In a robot vacuum this part leads dirty air from the floor slot up to the dirt bin's port.

Datum: robot's middle at floor level; y to the rear, z up.
- Slot: 67 mm wide, y −38 to −27.5, in a level ledge at z 14.5.
- The chassis supplies the air way's floor: a ramp 67 mm wide from y −27.5, z 14.5 to y −9.9, z 38.
- Port: 67 wide, z 38 to 52, in the front wall of the bin's well. This wall has a seam at z 38, where its front face is at y −9.4. Above the seam it leans 2° forward going up; below, it leans 0.6° back going up, from y −9.7 at the ledge. The port's upper edge is bevelled in front, 1 deep and 2 high; the upper wall's lower edge, at the seam, likewise, 0.5 deep and 1 high.
- A foam strip, 5 wide and 3 thick, squeezed to 2.2, seals the port's top and sides, and runs on down to the ledge on both sides of the ramp.
- Two posts at x ±42, y −19 end at z 23, 5.6 mm across, 5.8 at the ledge, for 2.6 mm tapping screws from above.
- Room: x ±70, y from −46, z to 60. Two screw bosses stand in it at x ±57.5, y −14.8: 12 mm across up to z 15.9, then 5.6 up to z 22.5.
- Suction 15 mbar; grit and hair; air should not slow down.
- 100,000 a year.

The ramp already forms the floor, so this part only needs a roof, two sides and a sealing face. Left open below and behind, it comes off a plain core without slides. I mould it in ABS, 2 mm thick.

The roof rises from the slot's front edge to the port's top. It stays 9 to 10.5 mm from the ramp, close to the slot's own 10.5, so the air keeps its speed and drops little grit. Suction stresses the roof by only 3 × 0.0015 × 67² / (4 × 2²) = 1.3 MPa.

At the rear a flange, 78 mm wide and up to z 57, backs the whole foam strip. Its face stands 2.2 mm from the well's wall and follows its lean both above and below the seam, so the foam is squeezed evenly. Only over the two bevels is it looser. Over the port's, about 3 of its 5 mm are fully squeezed, and they make the seal; over the seam's, the gap is at most 2.7 mm, so the 3 mm foam still touches.

Two sockets drop over the posts and locate the duct before the screws go in. Their 6.3 mm mouths taper upward. The foot simply rests on the ledge; the small leak there is accepted.

CAD program (FreeCAD, mm):

```python
"""Suction duct."""

import math
import FreeCAD as App
import Part
from FreeCAD import Vector

SIDES = (1, -1)  # left, right
WALL = 2.5
THIN = 2.0
DRAFT, RIB_DRAFT = 1.0, 0.6
CLEAR_D = 2.9
BOSS_D = 5.6
BODY_R = 160.0
UNDER = 10.0  # floor clearance
FLOOR = UNDER + WALL
MOUTH_W = 67.0
MOUTH_FRONT = -38.0
PORT_Z, PORT_TOP = 38.0, 52.0  # the bin's inlet and outlet
DUCT_EAR, DUCT_POST = (42.0, -19.0), 23.0
SEAL_GAP = 2.2
WELL, WELL_Y, LEAN = (134.0, 65.0), 26.0, 2.0  # at the floor
GASKET_W = 5.0


def slope(degrees):
    return math.tan(math.radians(degrees))


def drafted(d, at, z0, z1, lean):
    """A disc at z0, drawn up to z1; its wall leans in on the way."""
    height = z1 - z0
    return Part.makeCone(d / 2, d / 2 - height * slope(lean), height, Vector(at[0], at[1], z0))


def across(profile, x0, x1):
    """A profile in y and z, drawn along x."""
    points = [Vector(x0, y, z) for y, z in profile]
    return Part.Face(Part.makePolygon(points + points[:1])).extrude(Vector(x1 - x0, 0, 0))


def shaped(width, z0, z1, lean, profile):
    """A drafted prism, trimmed to a profile in y and z."""
    low, high = width / 2, width / 2 - (z1 - z0) * slope(lean)
    points = [Vector(x, -100, z) for x, z in ((-low, z0), (low, z0), (high, z1), (-high, z1))]
    prism = Part.Face(Part.makePolygon(points + points[:1])).extrude(Vector(0, 200, 0))
    return prism.common(across(profile, -2 * BODY_R, 2 * BODY_R))


def well_side(z, more=0.0, size=WELL):
    """How far the front or rear wall stands from the well's middle."""
    return size[1] / 2 + (z - FLOOR) * slope(LEAN) + more


def duct_rear():
    """At the seam of the bin's well, whose two leaning walls the duct's rear edge follows."""
    return WELL_Y - well_side(PORT_Z, THIN + SEAL_GAP)


def duct_edge(top, past=0.0):
    foot, rear = UNDER + THIN + WALL, duct_rear() + past
    return [(rear - (top - PORT_Z) * slope(LEAN), top), (rear, PORT_Z), (rear - 0.3, foot)]


def duct_body(wall=0.0, past=0.0):
    """The riser from the mouth to the bin's inlet; with a wall, its outside. It keeps the mouth's section, so that the air stays fast."""
    foot, top = UNDER + THIN + WALL, PORT_TOP + wall
    profile = [
        (MOUTH_FRONT - wall, foot),
        (MOUTH_FRONT - wall + 0.05, foot + 1 + wall / 2),
        (duct_rear() - 1.5 - wall / 2, top),
        *duct_edge(top, past),
    ]
    return shaped(MOUTH_W + 0.4 + 2 * wall, foot, PORT_TOP + 5, RIB_DRAFT, profile)


def duct_sockets():
    return [drafted(BOSS_D + 0.7, (s * DUCT_EAR[0], DUCT_EAR[1]), UNDER + THIN + WALL, DUCT_POST, DRAFT) for s in SIDES]


foot = UNDER + THIN + WALL
duct = duct_body(THIN)

x, top = MOUTH_W / 2 + 0.6 + GASKET_W, PORT_TOP + GASKET_W  # a flange backs the whole gasket
front = duct_rear() - 2.6
flange = shaped(2 * x, foot, top, RIB_DRAFT, [(front, foot), (front + (top - foot) * slope(RIB_DRAFT), top), *duct_edge(top)])
duct = duct.fuse(flange)

for s, socket in zip(SIDES, duct_sockets()):
    at = (s * DUCT_EAR[0], DUCT_EAR[1])
    post_top = DUCT_POST + THIN
    boss = drafted(BOSS_D + 3.7, at, foot, post_top, DRAFT)
    inset = (post_top - foot) * slope(RIB_DRAFT)
    rib = shaped(4, foot, post_top, RIB_DRAFT, [
        (at[1] - 1, foot),
        (at[1] + 1, foot),
        (at[1] + 1 - inset, post_top),
        (at[1] - 1 + inset, post_top),
    ])
    rib.translate(Vector(s * (MOUTH_W / 2 + 3.2), 0, 0))
    duct = duct.multiFuse([boss, rib])
    duct = duct.cut(socket)
    duct = duct.cut(Part.makeCylinder(CLEAR_D / 2, THIN, Vector(at[0], at[1], DUCT_POST)))

duct = duct.cut(duct_body(past=2))

result = duct.removeSplitter()
Part.show(result)
```
